Users swap the rotors of a mini centrifuge by hand; this part stays on the shaft and holds them. Datum: the shaft's end, z up, mm.

- Moulded round a knurled brass core, 10 across and 12 long, its top level with the shaft's end. A groove round the core, 9 across from z -8.5 to -7, anchors the plastic. The core's set screw, at z -3.5, must stay reachable from the side.
- Rotor underside at z 2.5. Its socket's taper starts from 16.4 across there and narrows by 10° a side for 9.5, with two flats 12 apart; a lead-in, 18.4 across at the mouth, takes the first 2. Above it, two ledges face up at z 14.5, from 6 to 7.2 off the axis. The openings up to them are 5.6 wide, under a roof at z 17.7.
- The rotor must sit without play, hold at 7,000 rpm, and pull off with at most 25 N.
- Below, a raised lip 32 across ends at z -8.25 in a dish whose floor is at z -12.25. Keep spills out of the lip.
- Wiped with ethanol.
- 30,000 a year.

Snap fingers that flex at every rotor change call for acetal, which is springy and slides well. It is injection moulded over the core.

The post copies the socket's 10° taper, which centres the rotor without play. Its flats are 11.8 mm apart, to drive. The hub's top lies 0.5 mm below the rotor, so nothing but the taper bears.

Two fingers, 4.8 x 1.6 mm, stand in a slot through the post. Their barbs hook over the ledges and stay bent by 0.35 mm, so the 45° undersides keep pulling the rotor down. Spin throws them outward, into the ledge. On a straight pull the same slopes cam them inward, and a rib between them limits the bend.

A cone 53 mm across hangs to z -9.5, lower than the lip's top and well outside it, and sheds drops into the dish. A key hole through it reaches the set screw; a twin opposite keeps the balance.

The model, in FreeCAD:

```python
"""Hub. Origin: its flat top, 2 above the shaft's end; z up. The cone stays on the shaft when rotors are changed. With its set screw eased it lifts off, rotor and all, and bares the dish."""

import FreeCAD as App
import Part
from FreeCAD import Vector
from math import radians, sin, tan

SIDES = (-1, 1)
WALL = 2
INSERT_D = 10
INSERT_L = 12
INSERT_GROOVE = (9, 3.5, 1.5)  # diameter, height, width
SET_Z = 8.5
KEY_D = 3.4
HUB_R = 16
CONE_R = 26.5
CONE_H = 11.5
CONE_STEP = (23, -8.3)
SEAT_GAP = 0.5  # under either rotor, so that only the taper bears
POST_R = 8.2
POST_H = 9
POST_FLAT = 5.9
TAPER = 10
LEDGE_Z, FINGER_W, FINGER_T, BARB, PRELOAD = 12, 4.8, 1.6, 0.8, 0.35  # snap fingers; the seated rotor keeps them bent by the preload


def turned(*outline, rounds=()):
    """A body of revolution about z from (r, z) corners; rounds: (corner, radius)."""
    points = [Vector(r, 0, z) for r, z in outline]
    radii = dict(rounds)
    edges = []
    last = points[-1]
    for i, corner in enumerate(points):
        if i in radii:
            radius = radii[i]
            back = (points[i - 1] - corner).normalize()
            ahead = (points[(i + 1) % len(points)] - corner).normalize()
            half = back.getAngle(ahead) / 2
            start = corner + back * (radius / tan(half))
            end = corner + ahead * (radius / tan(half))
            middle = corner + (back + ahead).normalize() * (radius / sin(half) - radius)
            edges.append(Part.LineSegment(last, start).toShape())
            edges.append(Part.Arc(start, middle, end).toShape())
            last = end
        else:
            edges.append(Part.LineSegment(last, corner).toShape())
            last = corner
    return Part.Face(Part.Wire(edges)).revolve(Vector(0, 0, 0), Vector(0, 0, 1), 360)


def drafted(width, height, depth, taper):
    """A block that stands on the XY plane and narrows away from it."""
    x, y = width / 2, height / 2
    inset = depth * tan(radians(taper))
    block = Part.makeWedge(-x, 0, -y, -y + inset, -x + inset, x, depth, y, y - inset, x - inset)
    return block.rotated(Vector(0, 0, 0), Vector(1, 0, 0), 90)


def taper_r(z):
    return POST_R - z * tan(radians(TAPER))


def flats(gap, width, height):
    return drafted(2 * (POST_FLAT + 0.1 - gap), width, height, 0.5)


def key_hole(side):
    """The way to the set screw; its twin opposite keeps the balance."""
    start = Vector(side * (INSERT_D / 2 - 0.5), 0, SET_Z - WALL - INSERT_L)
    return Part.makeCone(KEY_D / 2 - 0.1, KEY_D / 2 + 0.15, CONE_R, start, Vector(side, 0, 0))


face, ledge, r = POST_FLAT - 0.1, SEAT_GAP + LEDGE_Z, INSERT_D / 2
d, z, w = INSERT_GROOVE
foot, (step_r, step_z) = -WALL - INSERT_L, CONE_STEP

hub = turned((0, 0), (HUB_R, 0), CONE_STEP, (step_r + 1.6, step_z - 0.3), (CONE_R - 0.04, 1.3 - CONE_H), (CONE_R, -CONE_H), (step_r + 0.2, -CONE_H), (HUB_R - 0.9, -WALL),
             (r + 1.8, -WALL), (r + 1.6, foot + 1), (r, foot + 1), (r, foot + z), (d / 2, foot + z), (d / 2, foot + z + w), (r, foot + z + w), (r, -WALL), (0, -WALL),
             rounds=[(1, 2), (2, 0.6), (3, 2), (8, 0.8)])
for s in SIDES:
    hub = hub.cut(key_hole(s))

high = SEAT_GAP + POST_H
post = Part.makeCone(taper_r(-SEAT_GAP), taper_r(POST_H), high)
post = post.common(flats(0.1, 4 * POST_R, high))
post = post.cut(Part.makeCone(POST_FLAT - 1, POST_FLAT - 0.8, high))
post = post.cut(drafted(4 * POST_R, FINGER_W + 2.2, high, -0.6))

# drawn unbent; the barb's 45 degree ramp draws the rotor down on the taper
root, tip = ledge - PRELOAD - 0.1, ledge + BARB - PRELOAD
outline = [(face - FINGER_T - 0.1, 0), (face, 0), (face, root), (POST_FLAT + BARB, tip), (POST_FLAT + BARB, tip + 0.3),
           (face - 0.4, tip + 2.2), (face - FINGER_T + 0.1, tip + 2.2)]
profile = Part.makePolygon([Vector(px, -FINGER_W / 2, pz) for px, pz in outline + outline[:1]])
finger = Part.Face(profile).extrude(Vector(0, FINGER_W, 0))
twin = finger.rotated(Vector(0, 0, 0), Vector(0, 0, 1), 180)

stop = drafted(2 * (face - FINGER_T - 1), 1.6, ledge + 0.5, 0.5)  # stops either finger after 1.2 mm

result = hub.multiFuse([post, finger, twin, stop]).removeSplitter()
Part.show(result)
```
